Two hand-turned closures on each vacuum pump, 600 a year in all, hold the plugs of its oil filling and drain openings, and are undone without tools whenever the oil is changed. With the end face of the stainless filler barrel as datum, the barrel carries an M16 × 1 outside thread over the last 6 mm; on that face rests a plug flange 14.5 mm across and 4 mm thick, with a 10 mm stem that must stick out through the closure. The flange has to be pressed down against an O-ring until it meets the barrel; the closure itself stays in air, outside the seal, but gets warm and oily.

The cap is screwed on and off a stainless thread by hand for years. Stainless on stainless tends to seize, so I use free-cutting brass C360. Its lead and zinc do no harm here, as the cap lies outside the vacuum seal. It is turned and knurled on the bar, then bored and tapped from the open end, and nickel-plated.

The height of 12 mm adds up from what it must reach: 6 mm of barrel thread, 4 mm of plug flange and a 2 mm end. It comes free after six turns.

The end has a 10.2 mm hole, which lets the plug's stem through with 0.1 mm a side. Round it, about 2 mm of the end presses on the flange. The 15 mm bore clears the flange by 0.25 mm a side, and the thread runs 8.3 mm deep, past the end of the barrel, so the flange meets its stop before the thread runs out.

At 20 mm outside, 2 mm of wall remains round the thread.

CAD program (OpenSCAD, mm):

```openscad
// Knurled cap. z = 0 is its open end; screwed home, the barrel's end face lies at z = 6.

$fn = 96;

slip = 0.1;
edge = 0.5;
fill_d = 16;
fill_pitch = 1;
nut_r = 10;
nut_h = 12;
nut_end = 2;
nut_thread = 8.3;
stem_r = 5;
eps = 0.01;

module chamfered_cylinder(r, h, c) {
    rotate_extrude()
        polygon([
            [0, 0], [r - c, 0], [r, c],
            [r, h - c], [r - c, h], [0, h]
        ]);
}

// Hole from the bottom face up to depth
module hole(r, depth) {
    translate([0, 0, -eps])
        cylinder(r = r, h = depth + eps);
}

difference() {
    chamfered_cylinder(nut_r, nut_h, edge);
    hole(stem_r + slip, nut_h + eps);
    hole((fill_d - fill_pitch) / 2, nut_h - nut_end);
    hole(fill_d / 2, nut_thread);
}
```
